A thin magnetic shroud, 99.2 mm outside diameter, is wrapped round a gyro can and closed along a 4 mm seam by M3 screws. At three heights this part stands on one edge of the seam and gives the screw a captive thread, 57 mm from the can's axis. Its face lies 2 mm from the seam's middle plane, against a 6 mm round spacer that stops the seam once it has closed by about 0.2 mm; a matching ear stands on the far side. At the top and bottom heights a window in the shroud begins 7.3 mm from the seam's middle plane, on this part's side. The part is joined to the shroud before that is annealed at 1,150 °C in hydrogen. The yearly need is 900.

This is a small angle bracket: an ear for the thread and a foot for the shroud. Stainless steel 304, 1.2 mm thick, comes through the anneal and stays soft enough to take a hardened clinch nut. The nut goes in afterwards, since the furnace would soften it, so the ear carries only a 4.2 mm hole.

The blank is laser-cut and bent once, with no tooling of its own. The bend is 83.5°, not square, so that the 4.5 mm foot lies against the shroud's curve for spot welding. At the top and bottom heights the foot's last 1.3 mm stands over the window, so the welds there go in the 3.2 mm next to the bend, as a row of small spots about 1.5 mm across.

The ear is 11.5 mm wide and reaches 5 mm past the hole. The flat runs 5.2 mm the other way before the bend begins, which leaves a 6.3 mm nut 2 mm clear of it. The screw's pull goes straight into the spacer once the seam is closed, so the bend is not loaded further. The outer corners are rounded to 1 mm.

The model, in CadQuery:

```python
"""Nut lug. The hole's centre is the origin, and the face that meets the spacer lies on z = 0.
The can's axis runs parallel to y at x = 57, z = -2; the seam's middle plane is z = -2."""

import math
import cadquery as cq

CAN_D = 98
CAN_R = CAN_D / 2
SHEET, SQUEEZE = 0.6, 0.02
SHROUD_R = CAN_R + SHEET - SQUEEZE
SEAM_GAP = 4
LUG_W = 11.5
LUG_T = 1.2
LUG_HOLE_R = 57
LUG_TIP = 5
LUG_FOOT = 4.5
LUG_LEAN = 6.5
LUG_LEG = LUG_HOLE_R - (SHROUD_R + 2 * LUG_T - (SEAM_GAP / 2 + 2 * LUG_T) * math.sin(math.radians(LUG_LEAN))) / math.cos(math.radians(LUG_LEAN))
CLINCH_HOLE = 4.2
CORNER_R = 1


def polar(r, degrees):
    return r * math.cos(math.radians(degrees)), r * math.sin(math.radians(degrees))


def bent_strip(start, legs, bend, t):
    """The section of a strip that begins at x = start with its underside on z = 0; the inner bend radius is t."""
    leg, foot = legs
    centre = cq.Vector(start + leg, 2 * t)

    def on_bend(r, degrees):
        return (centre + cq.Vector(*polar(r, degrees - 90))).toTuple()[:2]

    return (
        cq.Workplane("XZ")
        .moveTo(start, 0)
        .lineTo(start + leg, 0)
        .threePointArc(on_bend(2 * t, bend / 2), on_bend(2 * t, bend))
        .line(*polar(foot, bend))
        .line(*polar(t, bend + 90))
        .line(*polar(-foot, bend))
        .threePointArc(on_bend(t, bend / 2), (start + leg, t))
        .lineTo(start, t)
        .close()
    )


hole = CLINCH_HOLE

lug = (
    bent_strip(-LUG_TIP, (LUG_TIP + LUG_LEG, LUG_FOOT), 90 - LUG_LEAN, LUG_T)
    .extrude(LUG_W / 2, both=True)
    .edges("|Z")
    .fillet(CORNER_R)
    .faces("<Z")
    .workplane(origin=(0, 0, 0))
    .hole(hole)
)

result = lug
```
